Design the support for one end of a chain-driven countershaft on a robot's mast; one is needed a year. It sits on the inner face of a 25 mm wide upright, held by two M6 bolts 36 mm above and 42 mm below the shaft's axis, and the shaft must be able to move 2 mm up to open the chain and 6 mm down to tighten it. The shaft's ball bearing measures 28 mm outside and 7 mm wide with a 1.5 mm flange, whose back lies 7 mm from the upright; since the welded mast may be 1 mm off in width, this bearing has to float along its axis. The chain pulls it upward with as much as 1.1 kN when the motor stalls.

Chain adjustment and a floating bearing settle this piece. It is a flat plate of 6061-T6, 40 x 104 mm, cut by laser. Two upright slots, 6.6 mm wide and 14.6 mm long, let it slide 2 mm up and 6 mm down on its bolts, with 5.7 mm of metal beyond them.

At 6 mm thick it leaves 1 mm behind the bearing's flange, which is the float that the mast's width needs. The seat is bored to 28.02 mm, so the outer ring can slide; a press fit would load the bearings sideways when the mast is pulled together. Both edges of the seat have a 0.5 mm lead-in.

Beside the seat 6 mm of metal remains on each side: 1,100 N / (2 x 6 x 6 mm²) = 15 MPa.

The model, in CadQuery:

```python
"""Near lift plate. y is the height above the floor, with the shaft's axis at y = 1177.8; z = 0 is the face that lies on the upright."""

import math
import cadquery as cq

CLEAR = {3: 3.4, 4: 4.5, 5: 5.5, 6: 6.6, 8: 9}  # clearance holes of metric screws, by size
EDGE = 0.5  # lead-in of shafts and bores
SLIP = 0.02  # clearance of a piece that slides onto a dowel, a pilot or a bearing
LIFT_BEARING = (15, 28, 7)
LOWER_Z = 1315
HEAD_T = 6
HEAD_HALF = 20
LIFT_BOLTS_Z = (1136, 1214)
SLOT_RIM = 9
LIFT_TAKE_UP = (2, 6)
CHAIN_PITCH = 9.525
CHAIN_SLACK = 0.3  # taken off each centre distance
ARM_CHAIN = (60, 15, 70)


def sin(degrees):
    return math.sin(math.radians(degrees))


def pitch_radius(teeth):
    return CHAIN_PITCH / 2 / sin(180 / teeth)


def chain_span(first, second, links):
    """The distance between two sprockets at which a chain closes with its slack."""
    span = links * CHAIN_PITCH / 4
    for _ in range(30):
        a = math.asin((pitch_radius(first) - pitch_radius(second)) / span)
        span += (links - 2 * span * math.cos(a) / CHAIN_PITCH - (first + second) / 2 - (first - second) * a / math.pi) * CHAIN_PITCH / 2
    return span - CHAIN_SLACK


LIFT_SHAFT_Z = LOWER_Z - chain_span(*ARM_CHAIN)
NEAR_LIFT_SEAT = LIFT_BEARING[1] + SLIP  # the near bearing floats

up, down = LIFT_TAKE_UP
low, high = LIFT_BOLTS_Z[0] - up - SLOT_RIM, LIFT_BOLTS_Z[1] + down + SLOT_RIM

# A plate that slides on two bolts of an upright
plate = (
    cq.Workplane("XY", origin=(0, (low + high) / 2, 0))
    .rect(2 * HEAD_HALF, high - low)
    .extrude(HEAD_T)
    .edges("|Z")
    .fillet(6)
)
slots = (
    cq.Workplane("XY")
    .pushPoints([(0, z + (down - up) / 2) for z in LIFT_BOLTS_Z])
    .slot2D(up + down + CLEAR[6], CLEAR[6], 90)
    .extrude(HEAD_T)
)
seat = cq.Workplane("XY").center(0, LIFT_SHAFT_Z).circle(NEAR_LIFT_SEAT / 2).extrude(HEAD_T)

# Bored seat through the plate, with a lead-in on both faces
result = (
    plate.cut(slots)
    .cut(seat)
    .edges("%CIRCLE")
    .edges(cq.selectors.RadiusNthSelector(-1))
    .chamfer(EDGE)
)
```
